This is the glowing foot of a camera head that children set on a brick tower: LEDs on a board 6.4 mm above its lower rim shine down into it, and the light must show all round. From the rim's centre, four studs 10.4 mm across and 2.4 mm high enter at x and y = ±8 mm; above, from 5.2 mm up, sits a shell, 31.8 mm square with 7.9 mm corners, whose front and rear halves meet at y = 0 and whose 1.1 mm bottom ledges rise from there by 0.5° and have slots out to x = ±13.1 mm, 12.1 mm long, inside walls at ±14.3 mm, and the LED board reaches ±11.6 mm. It passes 100 N down to the tower and must let go of the studs at about 15 N, before the bricks part at 20 N; 20,000 a year.

To glow all round, the whole base is one moulding in light-diffusing PC, and its 5.2 mm side is the visible band.

Being low, it is stiffer than a tall brick, so its tube and ribs pinch the studs with only 0.025 mm interference at the mouth, which the tube's draft raises to about 0.04 mm at the studs' upper edge. That is meant to give the 15 N, and has to be tested. The 100 N goes straight down through the outer wall.

Two hooks, 12 mm long, stand on the deck and reach through the shell's slots. Their stems fill x = 11.9 to 13 mm, beside the LED board, and the barbs reach 14.1 mm, just inside the walls. The ledges' draft wedges them tight, so the base needs no screw or glue. At a 15 N pull each stem sees about 4 N/mm².

Windows in the deck under the barbs let the mould's steel form them without slides. The stems' outer edges have 0.3 mm chamfers, which lead them into the shell's slots. Windows that began at the stems' outer faces, x = 13 mm, would leave these four shut in between barb and deck, so at the stems' ends the windows reach in to 12.7 mm, and each chamfer runs on down through the deck.

CAD program (build123d, mm):

```python
"""Head base."""

import math
from build123d import *

PITCH = 16
GAP = 0.2  # every outline is this much under its grid size
CORNER_R = (PITCH - GAP) / 2
EDGE_R = 0.6
STUD_D = 10.4
STUD_BORE = 8.2
STUD_H = 2.4
STUD_EDGE_R = 0.3
EASE = 0.15  # broken edges
DRAFT = 0.5  # degrees, by which the base's walls and the shell's ledges lean
SLOPE = math.tan(math.radians(DRAFT))
WALL = 1.5
RIB = 1.1
BOARD_WEB = 1.2
GRIP = 0.05  # interference on a stud's diameter; it needs studs, ribs and tubes tuned in their tools to 0.01
HEAD_GRIP = 0.025  # the low base is stiffer than a brick, and must let go before the tower parts
GRIP_Z = 0.2  # tubes and ribs end this far above the rim
LEAD_IN = 0.3
ROOT_R = 0.4  # inside corners
TUBE_D = PITCH * math.sqrt(2) - STUD_D  # before its grip
BAND_H = 5.2
PLAY = 0.1
LEDGE = 1.1  # the shell's bottom wall, behind which the base hooks
HOOK_L, BARB_T, BARB_X = 12, 1, 14.1
BASE_HOOK_X = (11.9, 13)
BASE_HOOK_Z = BAND_H + LEDGE + HOOK_L / 2 * SLOPE  # the ledges' draft wedges the hooks tight
UP = (Align.CENTER, Align.CENTER, Align.MIN)


def outline(columns, rows, inset=0):
    """Plan of a block on the stud grid: a circle, an oval or a rounded rectangle."""
    width, length, radius = columns * PITCH - GAP - 2 * inset, rows * PITCH - GAP - 2 * inset, CORNER_R - inset
    with BuildSketch() as plan:
        if columns == 1:
            Circle(radius)
        elif rows == 1:
            SlotOverall(width, length)
        else:
            RectangleRounded(width, length, radius)
    return plan.sketch


def stud():
    with BuildPart() as ring:
        with BuildSketch():
            Circle(STUD_D / 2)
            Circle(STUD_BORE / 2, mode=Mode.SUBTRACT)
        extrude(amount=STUD_H)
        fillet(ring.faces().sort_by(Axis.Z)[-1].outer_wire().edges(), STUD_EDGE_R)
        chamfer(ring.faces().sort_by(Axis.Z)[-1].inner_wires()[0].edges(), EASE)
    return ring.part


def grip_post(diameter, top, root_r=ROOT_R):
    """The outside of a tube between studs, with a lead-in; the draft tightens it as a stud goes in."""
    r = diameter / 2
    root = r + (top - root_r - GRIP_Z - LEAD_IN) * SLOPE
    with BuildPart() as post:
        with BuildSketch(Plane.XZ):
            with BuildLine():
                side = Polyline((0, top), (0, GRIP_Z), (r - LEAD_IN, GRIP_Z), (r, GRIP_Z + LEAD_IN), (root, top - root_r))
                if root_r:
                    RadiusArc(side @ 1, (root + root_r, top), root_r)
                Line((root + root_r, top), (0, top))
            make_face()
        revolve(axis=Axis.Z)
    return post.part


def hollow(plan, depth, root_r=ROOT_R):
    """The room that a core leaves: drafted, and rounded at its end."""
    with BuildPart() as room:
        extrude(plan, amount=depth, taper=DRAFT)
        if root_r:
            fillet(room.faces().sort_by(Axis.Z)[-1].edges(), root_r)
    return room.part


def tube_bore(diameter, depth, webs):
    """The room in a tube: a round bore, or four kite-shaped pockets between the webs, whose flats thicken the wall toward these"""
    with BuildSketch() as plan:
        if webs:
            RegularPolygon(diameter / 2, 8)
            with PolarLocations(0, 2, angular_range=180):
                Rectangle(2 * diameter, BOARD_WEB, mode=Mode.SUBTRACT)
        else:
            Circle(diameter / 2)
    return hollow(plan.sketch, depth, 0 if webs else ROOT_R)


def grip_rib(grip, top, lead_in=(LEAD_IN, LEAD_IN)):
    """A rib from the wall at +x to the stud at the origin."""
    tip, root = (STUD_D - grip) / 2, CORNER_R - WALL / 2
    with BuildPart() as rib:
        with BuildSketch(Plane.XY.offset(STUD_H)) as section:
            with Locations(((tip + root) / 2, 0)):
                Rectangle(root - tip, RIB)
        extrude(amount=top - STUD_H, taper=-DRAFT)
        extrude(section.sketch, amount=GRIP_Z - STUD_H)
        foot = rib.faces().sort_by(Axis.Z)[0]
        chamfer(foot.edges().sort_by(Axis.X)[0], *lead_in, reference=foot)
    return rib.part


def rib_places(columns, rows):
    """One place wherever a stud faces a wall."""
    xs = [(k - (columns - 1) / 2) * PITCH for k in range(columns)]
    ys = [(k - (rows - 1) / 2) * PITCH for k in range(rows)]
    sides = [((xs[-1], y), 0) for y in ys] + [((x, ys[-1]), 90) for x in xs] + [((xs[0], y), 180) for y in ys] + [((x, ys[0]), 270) for x in xs]
    return [Location((*at, 0), (0, 0, angle)) for at, angle in sides]


def block(columns, rows, height, deck=WALL, edge=EDGE_R, grip=GRIP, studs=True, webs=False):
    """A hollow block with ring studs on top."""
    ceiling = height - deck
    post = grip_post(TUBE_D + grip, ceiling, 0 if webs else ROOT_R)  # tubes that webs brace have no radius at the root
    bore = tube_bore(TUBE_D + grip - 2 * RIB, ceiling, webs)
    with BuildPart() as body:
        extrude(outline(columns, rows), amount=height, taper=DRAFT)
        if edge:
            fillet(body.faces().sort_by(Axis.Z)[-1].edges(), edge)
        add(hollow(outline(columns, rows, WALL), ceiling), mode=Mode.SUBTRACT)
        with Locations(*rib_places(columns, rows)):
            add(grip_rib(grip, ceiling))
        if webs:  # unbroken from rim to rim, through the tubes
            for plane, count, span in ((Plane.XZ, columns, rows), (Plane.YZ, rows, columns)):
                with BuildSketch(plane):
                    with Locations((0, (ceiling + GRIP_Z) / 2)), GridLocations(PITCH, 0, count - 1, 1):
                        Trapezoid(BOARD_WEB + 2 * (ceiling - GRIP_Z) * SLOPE, ceiling - GRIP_Z, 90 - DRAFT, rotation=180)
                extrude(amount=(span * PITCH - GAP - WALL) / 2, both=True)
        with GridLocations(PITCH, PITCH, columns - 1, rows - 1):
            add(post)
            add(bore, mode=Mode.SUBTRACT)
        if studs:
            with Locations((0, 0, height)), GridLocations(PITCH, PITCH, columns, rows):
                add(stud())
    return body.part


def hooks(stem, root, catch):
    """Two hooks that stand off the height root, with barbs that point outward and bear at the height catch."""
    end = catch + math.copysign(BARB_T, catch - root)
    with BuildPart() as pair:
        with BuildSketch(Plane.XZ):
            Polygon((stem[0], root), (stem[1], root), (stem[1], catch), (BARB_X, catch), (BARB_X, end), (stem[0], end), align=None)
            mirror(about=Plane.YZ)
        extrude(amount=HOOK_L / 2, both=True)
        chamfer(pair.edges().filter_by(Axis.Z).filter_by(lambda edge: abs(edge.center().X) > stem[0] + PLAY), LEAD_IN)
    return pair.part


def base_windows():
    """Under the barbs and beside the stems' chamfers, for the steel that forms them."""
    inner = BASE_HOOK_X[1] - LEAD_IN
    with BuildPart() as windows:
        with GridLocations(inner + BARB_X, 0, 2, 1):
            Box(BARB_X - inner, HOOK_L, BASE_HOOK_Z, align=UP)
    return windows.part


with BuildPart() as base:
    add(block(2, 2, BAND_H, edge=0, grip=HEAD_GRIP, studs=False))
    add(base_windows(), mode=Mode.SUBTRACT)
    add(hooks(BASE_HOOK_X, BAND_H - WALL, BASE_HOOK_Z))  # from the deck's underside, so that the stems' chamfers run down through it

result = base.part
```
